- Carries the inner end of a gearbox's output shaft, radially and against inward thrust.
- Datum: front face of the steel base plate, which is 2 mm thick and has a reamed 4.5 mm hole for this part. The motor lies flat against the plate's back, so nothing may stand out there.
- Shaft: a 2.94 mm journal from 1.1 mm in front of the datum to 1.7 mm behind it. Its 4.9 mm shoulder, at 1.1 mm, should have 0.1 mm of play.
- A 7.5 mm boss of the motor stands 1 mm out of the plate, 7 mm from this hole's centre.
- Load: up to 44 N radially at up to 58 rpm, either way; 103 N for seconds in a stall.
- Greased, indoors, no service.
- 200,000 a year.

At 58 rpm the journal slides at only 9 mm a second, so plain greased brass is enough. The load spreads over 2.94 × 2.4 mm, which gives 6 MPa steadily and 15 MPa in a stall.

Free-cutting brass C360 is turned and reamed from bar in one holding, so bore, seat and flange run true to each other. The seat is 4.53 mm across, a 0.03 mm press in the plate. That closes the 3.0 mm bore by about 0.02 and leaves the journal some 0.04 mm of play.

The flange is 1 mm thick, which sets the 0.1 mm to the shaft's shoulder. At 6 mm across it backs the whole shoulder and still clears the motor's boss by 0.25 mm. The spigot is 1.9 mm long, so it ends 0.1 mm inside the plate's back and can't hold the motor off. A small chamfer starts it in the hole.

The part in build123d (millimetres):

```python
"""Tail bush."""

from build123d import *

FIRM_PRESS = 0.03
EDGE = 0.15
TAIL_BUSH_D, TAIL_BORE, TAIL_FLANGE_D, TAIL_FLANGE_T, TAIL_BUSH_L = 4.5, 3, 6, 1, 2.9


def section(points, plane=Plane.XZ):
    """A half section to revolve: (r, z) corners, or (r, z, radius) where the corner is rounded."""
    with BuildSketch() as half:
        Polygon(*[p[:2] for p in points], align=None)
        for r, z, radius in (p for p in points if len(p) == 3):
            fillet(half.vertices().sort_by_distance((r, z, 0))[0], radius)
    return plane * half.sketch


r, end = (TAIL_BUSH_D + FIRM_PRESS) / 2, TAIL_FLANGE_T - TAIL_BUSH_L
with BuildPart() as bush:
    revolve(section([(TAIL_BORE / 2, end), (r - EDGE, end), (r, end + EDGE), (r, 0), (TAIL_FLANGE_D / 2, 0), (TAIL_FLANGE_D / 2, TAIL_FLANGE_T), (TAIL_BORE / 2, TAIL_FLANGE_T)]), Axis.Z)

result = bush.part
```
